Once a coil lies in its stator slot, something has to close the slot's mouth, hold the wires in and keep them off the tooth tips. The mouth is a 2 mm wide gap. Behind it, at 27.2 mm from the shaft's axis, the slot is 4.5 mm wide, and its flanks open at 20° to each other.

A 0.25 mm film lines the flanks from 27.5 mm outward and stands 2.5 mm out of the 127 mm stack at both ends. A rotor turns just inside the mouth, so nothing may come through it. The winding carries current from a 325 V bus and may reach 130 °C. The piece is drawn in lengthwise together with the coil. A year's motors take 18,000.

A flat strip 0.5 mm thick would close the gap but lap the film by only 0.2 mm. I use a channel instead, drawn in PET of a grade rated for 155 °C and cut to length, since its section never changes.

The back is 0.5 mm thick and 3.9 mm wide, so it can't pass the 2 mm mouth towards the rotor. Two legs follow the flanks on the inside of the film and lap it by 3.7 mm, which makes the path from wire to iron long. Because the slot widens outward, the legs splay with it.

Rounded outer corners of 0.8 mm help it slide in with the wires. It is 132 mm long and ends level with the film, so the wires are covered where they leave the iron. The rest of the slot stays free for copper.

The model, in FreeCAD:

```python
"""Slot wedge."""

import math
import FreeCAD as App
import Part
from FreeCAD import Vector

SHEET = 0.5
SHEETS = 254
STACK_L = SHEET * SHEETS
SLOTS = 18
TOOTH_W = 5
SLOT_TOP = 27.2
FILM, CUFF, TUCK = 0.25, 2.5, 0.02  # the liner runs up under the tooth tips and stands out of the stack
WEDGE_T, WEDGE_LEG, WEDGE_R = 0.5, 4, 0.3  # the wedge is a channel whose legs lap the liner from inside
SLOT_PITCH = 360 / SLOTS


def slot_half_width(x, inset=0):
    """Half the width of a slot that lies along X, between parallel teeth."""
    lean = math.radians(SLOT_PITCH / 2)
    return x * math.tan(lean) - (TOOTH_W / 2 + inset) / math.cos(lean)


def slot_corners(top, floor, top_inset, floor_inset):
    """The corners of a slot from x = top to x = floor, drawn in from the flanks."""
    near, far = slot_half_width(top, top_inset), slot_half_width(floor, floor_inset)
    return [(top, -near), (floor, -far), (floor, far), (top, near)]


back, inset, lean = SLOT_TOP + TUCK, 2 * TUCK + FILM, SLOT_PITCH / 2
end = back + WEDGE_LEG
inside = slot_corners(back + WEDGE_T, end, inset + WEDGE_T, inset + WEDGE_T)
# the legs end square to the flanks
outside = slot_corners(back, end - WEDGE_T * math.sin(math.radians(lean)), inset, inset)

channel = [outside[1], outside[0], outside[3], outside[2], inside[2], inside[3], inside[0], inside[1]]
points = [Vector(x, y, -CUFF) for x, y in channel]
profile = Part.Face(Part.makePolygon(points + points[:1]))
wedge = profile.extrude(Vector(0, 0, STACK_L + 2 * CUFF))

# round the corners at the back, inside and outside
for x, radius in ((back + WEDGE_T, WEDGE_R), (back, WEDGE_R + WEDGE_T)):
    corners = [e for e in wedge.Edges if e.Length > STACK_L and abs(e.CenterOfMass.x - x) < 1e-3]
    wedge = wedge.makeFillet(radius, corners)

result = wedge
Part.show(result)
```
